Each pump tube needs a connector at both ends, 20,000 a year for new pumps alone, thrown away or steamed at 121 °C with the tube. Datum: the tube's end face, with the tube upward.

Above is a soft rubber tube, 3 mm bore and 1 mm wall. It must go on by hand and hold 2 bar. Once stretched, it may measure no more than 5.6 mm outside, to fit its slot. It is cut to 100 mm and drawn out to 115 mm in the pump, so it also pulls upward on both connectors. Below is the instrument's hose, 2.4 mm bore.

The slot's lower opening is 5.6 mm across. The connector must not be drawn up through it, and gloved fingers pull the connector down and out. Water, 70% ethanol and dilute bleach flow through at up to 180 ml/min. A replacement set with tube should cost under 2 euros.

Polypropylene stands the three liquids and the steam, and moulds cheaply enough for a part that is thrown away.

The upper barb is 8 mm long, with a 3.9 mm crest. The rubber keeps its volume, so over the crest the tube measures √(3.9² + 5² - 3²) = 5.6 mm, just what the slot takes. The neck is 3.5 mm, so the tube grips there too. At 2 bar the crest is pushed out with 0.2 x 11.9 mm² = 2.4 N; I estimate the grip at about 6 N, to be tested. That does not cover the pull of a tube cut to 100 mm as well: between the barbs 84 mm of it is drawn out to 99 mm, or 18%, and with a modulus of about 3 MPa it pulls with 12.6 mm² x 3 x 0.18 = 6.8 N. The total of 9.2 N is 3.2 N more than the grip, and the slot leaves no room for a larger crest. I therefore ask the tube's designer to cut it to 110 mm, for new pumps and replacement sets alike. Between the barbs 94 mm is then drawn out to 99 mm, or 5.3%, and pulls with 12.6 mm² x 3 x 0.053 = 2.0 N. That makes 4.4 N in all, 1.6 N less than the estimated grip, and the connector keeps its shape.

The lower barb has a 3 mm crest for the 2.4 mm hose. Between them are two 8 mm flanges: the upper cannot pass the slot, and the 2.3 mm groove between them gives fingers a hold.

The mould parts along the axis, but a slide from each end forms the bore and the barb's whole cone. No seam crosses a crest, where it would leak. The bores taper inward from 1.7 and 1.2 mm, which keeps walls of about 0.95 and 0.6 mm at the necks.

The model, in OpenSCAD:

```openscad
// Fitting. A reducing barb with two flanges; z = 0 is the face on which the pump tube ends.

$fn = 96;

FLANGE_D = 8;
FLANGE_T = 0.9;
FLANGE_PITCH = 3.2;
WAIST_D = 3.8;
INNER_BARB = [2.6, 3.9, 3.5, 8, 5];  // tip, crest, neck, length, cone; the tube is stretched over crest and neck
OUTER_BARB = [2.1, 3, 2.3, 9.3, 4.8];  // for hose of 2.4 bore
INNER_BORE = 1.7;
OUTER_BORE = 1.2;
FITTING_DROP = FLANGE_PITCH + FLANGE_T + OUTER_BARB[3];

// places in a barb's list
TIP = 0;
CREST = 1;
NECK = 2;
LENGTH = 3;
CONE = 4;

flange = FLANGE_D / 2;
waist = WAIST_D / 2;
under = -FLANGE_PITCH - FLANGE_T;

// (radius, z) corners
upper = [
    [INNER_BORE / 2, INNER_BARB[LENGTH]],
    [INNER_BARB[TIP] / 2, INNER_BARB[LENGTH]],
    [INNER_BARB[CREST] / 2, INNER_BARB[LENGTH] - INNER_BARB[CONE]],
    [INNER_BARB[NECK] / 2, INNER_BARB[LENGTH] - INNER_BARB[CONE]],
    [INNER_BARB[NECK] / 2, 0]
];
flanges = [
    [flange, -0.1],
    [flange, 0.1 - FLANGE_T],
    [waist, -FLANGE_T],
    [waist, -FLANGE_PITCH],
    [flange, -FLANGE_PITCH - 0.1],
    [flange, under + 0.1],
    [waist, under]
];
lower = [
    [OUTER_BARB[NECK] / 2, under - 2.5],
    [OUTER_BARB[NECK] / 2, OUTER_BARB[CONE] - FITTING_DROP],
    [OUTER_BARB[CREST] / 2, OUTER_BARB[CONE] - FITTING_DROP],
    [OUTER_BARB[TIP] / 2, -FITTING_DROP],
    [OUTER_BORE / 2, -FITTING_DROP]
];
bore = [
    [OUTER_BORE / 2 - 0.05, under - 1],
    [INNER_BORE / 2 - 0.1, under]
];

rotate_extrude()
    polygon(concat(upper, flanges, lower, bore));
```
